An upright beam carries two microscopes, about 2 kg each, on a travelling bridge. Datum: mid-length, front face, and the foot plate it stands on.

- Foot: 6.6 mm holes at x = 0 and ±120, 7.5 behind the front.
- Room: walls at x = ±210, a deck 146 up. Inductive switches on the right wall, faces at x = 202, range 2, must see the beam's end.
- Front: a 320 mm rail at height 29, M3 every 40. Two 58.8 mm carriages, centred at x = ±77, travel ±42 and stop 1.5 later.
- Motor brackets: M4 at x = ±142, heights 111.5 and 126.5.
- Limit switches at x = ±25 and ±129: M3 at height 125, 2.5 mm peg at 117, leads upward.
- Drive nut: 10.2 mm barrel at x = 188, height 57, two M3 on a 16 mm circle, 90 N.
- Each carriage's cable post, 8 mm across flats with a 7 mm cable bundle on its outer side, points backward at height 72, its axis sweeping x = 47 to 135 on its side.

50 a year.

One milled plate of 6061, 402 x 15 x 142 mm, takes all of this, and the rail's seat and its holes are cut in one set-up so that the rail lies straight. The ends reach x = ±201, 1 mm from the wall switches. The top stays 4 mm under the deck.

Three M6 threads in the lower edge hold it to the foot; 15 mm of thickness leaves 4.5 mm beside each. The rail lies low, close to the foot, so the microscopes' weight bends little of the plate.

Above the rail, a window 304 mm wide and 36 mm high lets the cable posts pass through and travel with their carriages. The metal left at each end is 49 mm wide, and the right end holds the drive nut's 10.4 mm bore. Four notches in the top edge let the switches' leads over, and two 11 mm holes pass the motors' leads.

Four 6 mm dowels stop the carriages. The two near the middle stand at different heights, because they are only 2.2 mm apart along the beam. The lower one, at x = 1.1 and height 17, stands over the middle M6 hole. Drilled 14.5 mm up like the outer two, that hole would break 0.5 mm into the dowel's seat, so it has 12 mm of drilling and 11 mm of thread, cut with a bottoming tap; its M6 x 16 screw reaches 10.5 mm. The drill's point takes 1.5 of the 2 mm left under the seat, so this hole must not be drilled deeper.

The part in FreeCAD (millimetres):

```python
"""Bridge beam.

Sizes count from the machine's planes: x = 0 at the beam's mid-length, y = 0 at the cabinet's front, z = 0 on the floor.
The finished solid has its origin at mid-length, mid-thickness and the lower edge, with y backward and z up, so the front face lies at y = -7.5.
"""

import math
import FreeCAD as App
import Part
from FreeCAD import Vector

UP, DOWN, LEFT, RIGHT = Vector(0, 0, 1), Vector(0, 0, -1), Vector(-1, 0, 0), Vector(1, 0, 0)
FRONT, BACK = Vector(0, -1, 0), Vector(0, 1, 0)
SIDES = (-1, 1)
PITCH = {3: 0.5, 4: 0.7, 6: 1}
SCREW_LENGTHS = (6, 8, 10, 12, 16, 20, 25, 30, 35, 40, 45, 50, 55, 60, 65, 70)


class Span:
    """The room that a piece takes: (from, to) along each axis, or one number for that much to both sides."""

    def __init__(self, x, y, z):
        self.x, self.y, self.z = (tuple(sorted(a)) if isinstance(a, tuple) else (-a, a) for a in (x, y, z))
        (self.x0, self.x1), (self.y0, self.y1), (self.z0, self.z1) = self.x, self.y, self.z
        self.xm, self.ym = sum(self.x) / 2, sum(self.y) / 2
        self.size = self.dx, self.dy, self.dz = tuple(b - a for a, b in (self.x, self.y, self.z))
        self.origin = Vector(self.xm, self.ym, self.z0)


class Screws:
    """A pattern of screws. The points lie on the tapped face, way points to the heads, grip is what they clamp."""

    def __init__(self, d, points, way, grip, bite=None):
        self.d, self.grip = d, grip
        self.length = next(n for n in SCREW_LENGTHS if n >= grip + (bite or 1.4 * d))
        self.seats = [facing(point, way) for point in points]


def facing(point, way, across=None):
    """A place whose z axis points that way."""
    x_dir = across or (BACK if abs(way.x) > 0.999 else way.cross(RIGHT).cross(way))
    return App.Placement(Vector(*point), App.Rotation(x_dir, way.cross(x_dir), way, "ZXY"))


def pos(x, y, z, turn=0):
    """A place moved that far, then turned about its z axis."""
    return App.Placement(Vector(x, y, z), App.Rotation(UP, turn))


def grid(xs, ys, zs):
    many = lambda a: a if isinstance(a, (tuple, list, range)) else (a,)
    return [(x, y, z) for x in many(xs) for y in many(ys) for z in many(zs)]


def pair(half, middle=0):
    return (middle - half, middle + half)


def row(count, pitch, middle=0):
    return [middle + (k - (count - 1) / 2) * pitch for k in range(count)]


def circle_of(count, d, z, start=0):
    angles = [math.radians(start + k * 360 / count) for k in range(count)]
    return [(d / 2 * math.cos(a), d / 2 * math.sin(a), z) for a in angles]


TABLE = Span((-623, 550), (-40, 960), (668, 730))
RAIL_H = 10
RAIL_PITCH = 40
RAIL_SINK = 4.5
GUIDE_H = 16
CARRIAGE = Span(29.4, 16, (4, GUIDE_H))
PLATE = 12
TIER = GUIDE_H + PLATE
NUT_BARREL = 10.2
NUT_SEAT = 10
NUT_T = 3.5
FEED_H, FEED_ASIDE = 22, 25  # the screw's axis above the fixed plate, and beside the moving one
BRACKET_T = 8
NUT_BLOCK, NUT_BOSS = Span(NUT_SEAT, (-12, 42), (8.5, 34)), 12  # it passes 0.5 over the limit switches
ALONG_FEED = facing((0, 0, FEED_H), RIGHT)
BRACKET_SCREWS = Screws(4, grid(23, pair(7.5), 0), UP, BRACKET_T)
NUT_SCREWS = Screws(3, circle_of(2, 16, NUT_SEAT, 45), UP, NUT_T)
DOWEL = 6
DOWEL_SEAT = 5.98
STOP_DEPTH = 8
SENSOR, SENSOR_PEG, SENSOR_PEG_AT = Span(4, (-19, 4), (0, 8)), 2.5, pos(0, -4, 0)  # inductive switch; it senses above its origin
SENSOR_SCREW = Screws(3, [(0, -12, 0)], UP, 4, bite=4)
OVERTRAVEL = 1.5  # from a limit switch to the hard stop behind it
LEAD_HOLE = 11


def stop_pins(guide, reach):
    """Two pins beside a rail, which stop a carriage that has run past its limit switch, that far from the middle."""
    return [guide * pos(side * (reach + OVERTRAVEL + CARRIAGE.x1 + DOWEL / 2), side * 12, -STOP_DEPTH) for side in SIDES]


class Feed:
    """A lead screw motor on its bracket, with the nut that far along it, pushing a plate on its left (1) or right (-1). The nut block meets a limit switch at each end."""

    def __init__(self, place, reach, hand, travel=0):
        self.bracket = place
        self.nut = place * ALONG_FEED * pos(0, 0, reach, 45 - 45 * hand)
        self.block = place * pos(reach, 0, 0, 90 - 90 * hand)
        self.limits = [self.block * pos(x, NUT_BOSS / 2, 0) for x in pair(travel + NUT_BLOCK.x1)]


WALL = Span((210, 230), (6, 950), (TABLE.z1, 1239))
SCOPE_TRAVEL = 42
SCOPE_REACH = 88
SLIDE = Span(20, (-45, 65), (GUIDE_H, TIER))
TOP_RAIL = 320
SHAFT_Z = 1060
BUSH_AXIS = 21
BRIDGE_FOOT = Span(208, (476, 572), (SHAFT_Z + BUSH_AXIS, SHAFT_Z + BUSH_AXIS + PLATE))
BRIDGE_BEAM = Span(WALL.x0 - SENSOR.dz - 1, (BRIDGE_FOOT.y0, 491), (BRIDGE_FOOT.z1, 1235))
BRIDGE_WINDOW, BRIDGE_ENTRIES, LEAD_NOTCH = Span(152, BRIDGE_BEAM.y, (1148, 1184)), grid(pair(164), BRIDGE_BEAM.y0, 1176), 8
BEAM_SCREWS = Screws(6, grid(pair(120), BRIDGE_BEAM.ym, BRIDGE_BEAM.z0), DOWN, 5.5)  # the outer two
MIDDLE_SCREW = facing((0, BRIDGE_BEAM.ym, BRIDGE_BEAM.z0), DOWN)
MIDDLE_THREAD, MIDDLE_DRILLING = 11, 12  # a stop dowel's seat starts 14 above the lower edge; bottoming tap
BRIDGE_MOTOR_Y, BRIDGE_MOTOR_Z = 540, 1150
BRIDGE_FEED = Feed(facing((WALL.x0, BRIDGE_MOTOR_Y, BRIDGE_MOTOR_Z), LEFT, FRONT), BRIDGE_MOTOR_Y - BRIDGE_BEAM.y0 - NUT_SEAT, 1)
TOP_GUIDE, TOP_X = facing((0, BRIDGE_BEAM.y0, 1122), FRONT), 77
TOP_SLIDES = [TOP_GUIDE * pos(x, 0, 0) for x in pair(TOP_X)]
TOP_STOPS = [pin for slide in TOP_SLIDES for pin in stop_pins(slide, SCOPE_TRAVEL)]
SCOPE_FEEDS = [Feed(slide * pos(hand * SCOPE_REACH, SLIDE.y1 + FEED_ASIDE, 0, 90 + 90 * hand), SCOPE_REACH, hand, SCOPE_TRAVEL)
               for slide, hand in zip(TOP_SLIDES, SIDES)]


def block(span, radius=0):
    """A box, with its edges along Y rounded."""
    box = Part.makeBox(*span.size, Vector(span.x0, span.y0, span.z0))
    if radius:
        box = box.makeFillet(radius, [e for e in box.Edges if e.BoundBox.YLength > 1])
    return box


def rod(d, ends, places):
    """Cylinders from one end to the other, measured along each place's z axis."""
    cylinder = Part.makeCylinder(d / 2, ends[1] - ends[0], Vector(0, 0, ends[0]))
    return [cylinder.transformed(place.toMatrix()) for place in places]


def tap(screws, places=(App.Placement(),)):
    """Tapped holes for these screws at each place: the thread runs two pitches past the tip and the drill two further."""
    seats = [place * seat for place in places for seat in screws.seats]
    pitch = PITCH[screws.d]
    depth = screws.length - screws.grip + 2 * pitch
    return rod(screws.d, (-depth, 0), seats) + rod(screws.d - pitch, (-depth - 2 * pitch, -depth), seats)


def rail_screws(length):
    return Screws(3, grid(row(length // RAIL_PITCH, RAIL_PITCH), 0, 0), UP, RAIL_H - RAIL_SINK)


cuts = [block(BRIDGE_WINDOW, 12)]
cuts += rod(NUT_BARREL + 0.2, (NUT_SEAT - BRIDGE_BEAM.dy, NUT_SEAT), [BRIDGE_FEED.nut])
cuts += rod(DOWEL_SEAT, (-0.5, STOP_DEPTH), TOP_STOPS)
limits = [limit for feed in SCOPE_FEEDS for limit in feed.limits]
cuts += tap(SENSOR_SCREW, limits)
cuts += rod(SENSOR_PEG, (-3, 0), [limit * SENSOR_PEG_AT for limit in limits])
for limit in limits:
    cuts.append(block(Span(pair(LEAD_NOTCH, limit.Base.x), BRIDGE_BEAM.y, pair(LEAD_NOTCH, BRIDGE_BEAM.z1)), 7))
cuts += rod(LEAD_HOLE, (0, BRIDGE_BEAM.dy), [facing(point, BACK) for point in BRIDGE_ENTRIES])
cuts += tap(BEAM_SCREWS)
cuts += rod(BEAM_SCREWS.d, (-MIDDLE_THREAD, 0), [MIDDLE_SCREW])
cuts += rod(BEAM_SCREWS.d - PITCH[BEAM_SCREWS.d], (-MIDDLE_DRILLING, -MIDDLE_THREAD), [MIDDLE_SCREW])
cuts += tap(rail_screws(TOP_RAIL), [TOP_GUIDE])
cuts += tap(NUT_SCREWS, [BRIDGE_FEED.nut])
cuts += tap(BRACKET_SCREWS, [feed.bracket for feed in SCOPE_FEEDS])

# sizes count from the machine's planes, and the piece ends up about its own origin
part = block(BRIDGE_BEAM).cut(cuts).removeSplitter()
result = part.translated(BRIDGE_BEAM.origin * -1)
Part.show(result)
```
